This part spans the upper arm of a robot between two end fittings. The fittings will be turned to suit its bore.

- Datum: the shoulder of the lower fitting. The upper fitting's shoulder is 341 mm away.
- Each fitting enters 35 mm and is bonded in.
- A 5 mm cross dowel through each bonded lap, 18 mm from its shoulder, sets the arm's length and the angle between its two joint axes. Both dowels lie on one line along the arm.
- Bending moment: up to 330 N m, from any side.
- The two ends may tilt against each other by at most 0.08° under that moment.
- Cables run inside; keep 60 mm clear between the fittings.
- Outside diameter at most 115 mm. People touch it. It adds to the arm's load, so keep it light.
- 150 a year.

Stiffness decides here, not strength. Drawn aluminium tube, 108 mm outside with a 4 mm wall, has a second moment of 1.77 million mm⁴. At 330 N m its ends tilt 330,000 × 340 / (69,000 × 1.77 million) = 0.0009 rad, or 0.05°. The stress is 10 MPa, and about three times that at a dowel hole's edge. The piece weighs 1.2 kg.

It is sawn to 340 mm, 1 mm less than the space between the shoulders. The saw cut then never sets the arm's length, and glue fills the 0.5 mm at each end. The dowels set length and angle instead, so their two 5 mm holes are reamed in one jig, 305 mm apart and in line.

The sawn edges are broken by 0.3 mm, inside so that the fittings enter, and outside for hands. Paint finishes it.

The model, in build123d:

```python
"""Upper arm tube. z = 0 is its lower sawn end, 0.5 mm above the lower fitting's shoulder."""

import math
from types import SimpleNamespace as Sizes
from build123d import *

SLIP = 0.04
EDGE_BREAK = 0.3
UPPER_ARM = 557
SEAL_GAP = 3
SHOULDER_SOCKET = Sizes(bore=118, play=0.1, seat=130, band=136, depth=18, screw=6, length=16, count=8, rim=12)
UPPER_SOCKET = Sizes(bore=94, play=SLIP, seat=104, band=108, depth=16, screw=5, length=16, count=6, rim=11)
ELBOW_SOCKET = Sizes(bore=98, play=SLIP, seat=108, band=112, depth=14, screw=5, length=16, count=6, rim=11)
WRIST_SOCKET = Sizes(bore=67, play=SLIP, seat=75, band=78, depth=10, screw=3, length=10, count=8, rim=7)
XT60 = Sizes(name="XT60", length=13, height=4.2, pitch=7.2, d=3.8)  # 30 A, 60 A peak, on 4 mm2
XT30 = Sizes(name="XT30", length=8, height=2.6, pitch=5, d=2.2)  # 15 A, on 1 mm2
LARGE = Sizes(size=32, barrel=134, cross=74, port=95, port_d=132, blend=8, top=147, edge=10, seam=(124, 141), cap_wall=2.5,
              socket=SHOULDER_SOCKET, output=SHOULDER_SOCKET, pillar_r=52, pillar_angles=(22, 112, 202, 292),
              # the inside of the shoulder modules
              reducer=124, race=98, race_width=22, flange=34, pilot=100, reducer_length=42, pitch=82, teeth=11, bolt=5, bolt_length=40, bolt_circle=113, bolts=16,
              out_pilot=44, out_bolt=8, out_length=20, out_circle=70, out_bolts=8, web=10, stator=94, stator_bore=58, winding=5, bulkhead=91,
              bearing=(35, 47, "6807"), shaft_bore=27, tube=(25, 22), guide=(32, "6705"), brake=74, pillars=(16, 6, 12), room=124, window=24, lead_hole=8, lead_angle=157, board=116,
              plugs=(XT60, XT60), side=-1, motor_socket=(48, 0), encoder_socket=25.5, lane=5.5)
MEDIUM = Sizes(size=25, barrel=112, cross=58, port=76, port_d=108, blend=3, top=120, edge=9, seam=(93, 113), cap_wall=2.5,
               socket=UPPER_SOCKET, output=ELBOW_SOCKET, pillar_r=42, pillar_angles=(90, 210, 330),
               # the inside of the elbow module
               reducer=102, race=80, race_width=17, flange=27, pilot=82, reducer_length=33, pitch=64, teeth=9, bolt=4, bolt_length=30, bolt_circle=93, bolts=12,
               out_pilot=38, out_bolt=6, out_length=16, out_circle=58, out_bolts=8, web=8, stator=76, stator_bore=46, winding=4, bulkhead=70,
               bearing=(30, 42, "6806"), shaft_bore=23, tube=(20, 18), guide=(27, "6704"), brake=60, pillars=(14, 6, 8), room=102, window=20, lead_hole=6, lead_angle=150, board=95,
               plugs=(XT60, XT30), side=1, motor_socket=(37.5, 0), encoder_socket=24, lane=4.75)
SMALL = Sizes(size=17, barrel=80, cross=52, port=51, port_d=78, blend=0, top=106, edge=13, seam=(68, 92), cap_wall=2,
              socket=WRIST_SOCKET, output=WRIST_SOCKET, pillar_r=26, pillar_angles=(90, 210, 330),
              # the inside of the wrist modules
              reducer=71, race=54, race_width=13, flange=20, pilot=57, reducer_length=25, pitch=44, teeth=7, bolt=3, bolt_length=22, bolt_circle=64, bolts=12,
              out_pilot=26, out_bolt=4, out_length=12, out_circle=39, out_bolts=6, web=6, stator=52, stator_bore=33, winding=3, bulkhead=56,
              bearing=(20, 32, "6804"), shaft_bore=16, tube=(15, 13), guide=(21, "6702"), brake=42, pillars=(12, 6, 10), room=72, window=16, lead_hole=4, lead_angle=150, board=66,
              plugs=(XT30, XT30), side=1, motor_socket=(25.6, 5), encoder_socket=20, lane=3)
BEARING_WIDTH = 7
BULKHEAD = 9
BRAKE_EAR = 3
BOARD = 1.6
REAR_SEAT, WAVE_WASHER = 7.5, 2  # the rear bearing's seat, and the preload washer in it as fitted (3 free)
GUIDE = Sizes(width=4, lip=0.6, wall=1, gap=0.5)  # the ball bearing that centres the encoder's reader on the cable tube, and the hub round it
for j in (LARGE, MEDIUM, SMALL):  # the stack's heights follow from the sizes above
    j.front_bearing = j.reducer_length + 2
    j.stack = (j.reducer_length + 11 + j.winding, j.bulkhead - 1.5 - j.winding)
    j.rear_bearing = j.bulkhead + REAR_SEAT - WAVE_WASHER - BEARING_WIDTH
    j.floor = j.bulkhead + BULKHEAD
    j.reader = j.floor + BRAKE_EAR + j.pillars[0]
    j.board_z = j.reader + BOARD + j.pillars[1]
    j.boss = j.board_z + BOARD + j.pillars[2]
    j.guide_hub = j.reader + BOARD - GUIDE.width - GUIDE.lip
    j.plate_boss = j.bearing[1] + 6
    j.bolt_seat = j.bolt + 0.5
    j.lead_r = j.stator / 2 - 1 - j.lead_hole / 2
    j.riser = (j.stator / 2 + 4 + j.room / 2) / 2  # where the cables climb from the port to the board
    j.slant = math.degrees(math.atan((j.seam[1] - j.seam[0]) / j.barrel))
    j.bolt_depth = j.bolt_length + j.bolt_seat - j.flange + 1.5
UPPER_TUBE = Sizes(d=108, wall=4, root=134, step=SEAL_GAP, flare=38, lap=35, bore=92, collar=4, start=LARGE.port, end=UPPER_ARM - MEDIUM.port, near=SHOULDER_SOCKET, far=UPPER_SOCKET, pin_angle=135)
LAP_PIN = (5, 8)  # a flush dowel through each glued lap sets the link's two axes parallel and backs the glue up
LAP_GAP = 0.5  # the dowels alone set a link's length: the tube's sawn ends stand this far off the shoulders, and glue fills the gap


def polar(radius, angle, z=0.0):
    return (radius * math.cos(math.radians(angle)), radius * math.sin(math.radians(angle)), z)


def frame(origin, z, x=None):
    return (Plane(origin, x_dir=x, z_dir=z) if x else Plane(origin, z_dir=z)).location


def outline(profile):
    """A turned profile's corners as (diameter, z, radius of the arc that leads there), with its chamfers worked in.
    A corner is (diameter, z), (diameter, z, chamfer) or (diameter, z, chamfer, radius)."""
    points = []
    for k, (d, z, *more) in enumerate(profile):
        if more and more[0]:
            for other in (profile[k - 1], profile[(k + 1) % len(profile)]):
                run = math.hypot((other[0] - d) / 2, other[1] - z)
                points.append((d + (other[0] - d) * more[0] / run, z + (other[1] - z) * more[0] / run, 0))
        else:
            points.append((d, z, more[1] if len(more) > 1 else 0))
    return points


def section(profile):
    """The half section of a turned piece, on the XZ plane."""
    points = outline(profile)
    with BuildSketch(Plane.XZ) as half:
        with BuildLine():
            for (d0, z0, _), (d1, z1, radius) in zip(points, points[1:] + points[:1]):
                if radius:
                    RadiusArc((d0 / 2, z0), (d1 / 2, z1), radius)
                else:
                    Line((d0 / 2, z0), (d1 / 2, z1))
        make_face()
    return half.sketch


def ring(inside, outside, z0, z1, chamfer=0):
    edge = chamfer if inside else 0
    return [(inside, z0, edge), (outside, z0, chamfer), (outside, z1, chamfer), (inside, z1, edge)]


def lap_pins(t):
    """The two dowels of a link, on the tube's outside, in the tube's coordinates."""
    return [frame(polar(t.d / 2, t.pin_angle, z), polar(1, t.pin_angle)) for z in (t.lap / 2, tube_length(t) - t.lap / 2)]


def tube_length(t):
    return t.end - t.start - t.step - t.flare - t.collar - 2 * LAP_GAP


t = UPPER_TUBE

with BuildPart() as tube:
    revolve(section(ring(t.d - 2 * t.wall, t.d, 0, tube_length(t), EDGE_BREAK)), Axis.Z)
    with Locations(*lap_pins(t)):
        Hole(LAP_PIN[0] / 2, t.wall + 1)

result = tube.part
```
